Needed: the first pinion in the drive of a robot's forearm, 400 a year. It plugs into the hollow end of the motor's shaft.

- Shaft end: 35 mm outside, bore 17 mm, 35 mm deep; over the deepest 12 mm the bore has a flat 7.05 mm from the axis
- Mating gear: module 1.25, 128 teeth, shift −0.3, centre distance 90 mm; its teeth lie 2 to 26 mm beyond the shaft's end
- Ratio 8:1
- Torque 19 N m rated, 45 at peak, both ways, at 1,500 rpm
- Backlash 0.07 mm in all; centres can't be adjusted
- Oil bath; it must neither slip nor work loose

Eight to one makes 16 teeth with a root circle of 17.6 mm, too small to bore out for a shaft. So the pinion has a shank and goes into the shaft instead.

The shank is 0.04 mm over the 17 mm bore. In a 35 mm shaft that gives about 190 MPa of pressure. Friction over its 22 round millimetres then holds some 220 N m against the 45 needed. To join them, the shank is chilled and the shaft warmed. A flat over its first 12 mm drives even if the grip should slip.

The shank reaches right up to the teeth, so they overhang as little as possible. They are 28 mm long and overlap the gear by 2 at each end.

16MnCr5 is turned, hobbed and case-hardened. Shank and flanks are ground afterwards, because the backlash leaves no room for distortion.

The part in build123d (millimetres):

```python
"""Axis 4 pinion. It lies along z: the motor's shaft ends at z = 168, and the teeth stand beyond that, toward +z."""

import math
from collections import namedtuple
from build123d import *

LEAD_IN = 0.8
TIGHT = 0.04  # a pressed shaft is so much over its hole
BACKLASH = 0.06  # of the module, off each tooth
GROUND_BACKLASH = 0.07  # in all, in each mesh of axis 4, whose flanks are ground after hardening
CENTRE = (0, 0)
Bolts = namedtuple("Bolts", "count pcd d start skipped", defaults=(0, ()))
Gear = namedtuple("Gear", "module teeth width shift backlash", defaults=(0, BACKLASH))
Motor = namedtuple("Motor", "frame length flange bolts pilot shaft reach socket o_ring")
ELBOW_MOTOR = Motor(130, 225, 13, Bolts(4, 145, 8, 45), 110, 28, 38, (79, 202), 115)
PINION_4 = Gear(1.25, 16, 28, 0.3, GROUND_BACKLASH / 2.5)
COUNTER_GEAR_X = 170
PINION_4_SHANK = (17, 34, 7)
MOTOR_4_X = 130
Turned = namedtuple("Turned", "start outside inside", defaults=((),))  # z of the lower end, then steps of (diameter, z where it ends)


def sign(side):
    return 1 if side[0] == "+" else -1


def point(side, level, spot=CENTRE):
    k = "XYZ".index(side[-1])
    return Vector(*spot[:k], level, *spot[k:2])


def on(side, level, spot=CENTRE, turn=0):
    """The place on a face, with z pointing out of it."""
    across = (0, 1, 0) if side[-1] == "X" else (1, 0, 0)
    return Plane(point(side, level, spot), across, point(side, sign(side))).location * Rot(0, 0, turn)


def polar(radius, angle, at=CENTRE):
    return at[0] + radius * math.cos(math.radians(angle)), at[1] + radius * math.sin(math.radians(angle))


def corners(size, at=CENTRE, radius=0):
    return [(at[0] + i * size[0] / 2, at[1] + j * size[1] / 2, radius)[:3 if radius else 2] for i, j in ((-1, -1), (1, -1), (1, 1), (-1, 1))]


def sketch_on(plane, points):
    """A closed outline; a third number rounds that corner."""
    with BuildSketch(plane) as sketch:
        area = sum(p[0] * q[1] - q[0] * p[1] for p, q in zip(points, points[1:] + points[:1]))
        Polygon(*[p[:2] for p in (points if area > 0 else points[::-1])], align=None)
        for u, v, radius in (p for p in points if len(p) > 2):
            fillet(sketch.vertices().sort_by_distance((u, v, 0))[0], radius)
    return sketch.sketch


def outline(points, axis="Z", level=0):
    return sketch_on({"X": Plane.YZ.offset(level), "Y": Plane.XZ.offset(-level), "Z": Plane.XY.offset(level)}[axis], points)


def extruded(points, axis, start, end, taper=0, mode=Mode.ADD):
    """Extrudes an outline from one level to another."""
    face = outline(points, axis, start).face()
    extrude(face if face.normal_at().dot(point(axis, end - start)) > 0 else -face, abs(end - start), taper=taper, mode=mode)


def revolved(profile, axis="Z", at=CENTRE, mode=Mode.ADD):
    """Revolves a profile of (radius, level) about an axis through that spot."""
    plane = Plane(on("+" + axis, 0, at))
    revolve(sketch_on(Plane(plane.origin, plane.x_dir, -plane.y_dir), profile), Axis(plane.origin, plane.z_dir), mode=mode)


def profile_of(shape):
    """The half section of a turned piece, with a lead-in on each outside corner but those of a circlip's groove."""
    def run(steps):
        return [(d / 2, z) for (d, end), start in zip(steps, [shape.start] + [s[1] for s in steps]) for z in (start, end)]

    points, out = run(shape.outside) + run(shape.inside or [(0, shape.outside[-1][1])])[::-1], []
    sharp = [z for way, steps in ((1, shape.outside), (-1, shape.inside))
             for (d0, z0), (d, z1), (d1, _) in zip(steps, steps[1:], steps[2:]) if d0 == d1 and way * (d0 - d) > 0 for z in (z0, z1)]
    for before, p, after in zip(points[-1:] + points, points, points[1:] + points[:1]):
        a, b = Vector(p) - Vector(before), Vector(after) - Vector(p)
        size = min(LEAD_IN, 0.4 * a.length, 0.4 * b.length)
        broken = p[0] > 0 and a.cross(b).Z > 0 and p[1] not in sharp
        out += [tuple(Vector(p) + way.normalized() * size)[:2] for way in (-a, b)] if broken else [p]
    return out


def tip_d(gear):
    return gear.module * (gear.teeth + 2 + 2 * gear.shift)


def tooth_gaps(gear, level):
    """All that lies outside the involute teeth of 20 degrees; one tooth stands on +x."""
    pitch = gear.module * gear.teeth / 2
    base, root, tip = pitch * math.cos(math.radians(20)), pitch + (gear.shift - 1.25) * gear.module, pitch + (gear.shift + 1.1) * gear.module
    thickness = gear.module * (math.pi / 2 + 2 * gear.shift * math.tan(math.radians(20)) - gear.backlash)

    def involute(radius):
        angle = math.acos(min(base / radius, 1))
        return math.tan(angle) - angle

    def flank(radius, way):
        half = thickness / (2 * pitch) + involute(pitch) - involute(radius)
        return polar(radius, way * (180 / gear.teeth - math.degrees(half)))

    foot = max(base, root)
    with BuildSketch(mode=Mode.PRIVATE) as gap:
        with BuildLine():
            for way in (1, -1):
                ThreePointArc(*[flank(radius, way) for radius in (foot, (foot + tip) / 2, tip)])
                if foot > root:
                    Line(flank(root, way), flank(foot, way))
            Line(flank(root, -1), flank(root, 1))
            Polyline(flank(tip, -1), (tip + gear.module, 0), flank(tip, 1))
        make_face()
    with BuildSketch(Plane.XY.offset(level)) as gaps:
        with PolarLocations(0, gear.teeth, 180 / gear.teeth):
            add(gap.sketch)
    return gaps.sketch


PINION_4_X = COUNTER_GEAR_X - 2
MOTOR_4_SHAFT_END = MOTOR_4_X + ELBOW_MOTOR.reach
PINION_4_BLANK = Turned(MOTOR_4_SHAFT_END - PINION_4_SHANK[1], [(PINION_4_SHANK[0] + TIGHT, PINION_4_X), (tip_d(PINION_4), PINION_4_X + PINION_4.width)])
PINION_4_FLAT = 12

with BuildPart() as pinion:
    revolved(profile_of(PINION_4_BLANK))
    extrude(tooth_gaps(PINION_4, PINION_4_X), PINION_4.width, dir=(0, 0, 1), mode=Mode.SUBTRACT)
    extruded(corners((10, 20), (PINION_4_SHANK[2] + 5, 0)), "Z", PINION_4_BLANK.start, PINION_4_BLANK.start + PINION_4_FLAT, mode=Mode.SUBTRACT)

result = pinion.part
```
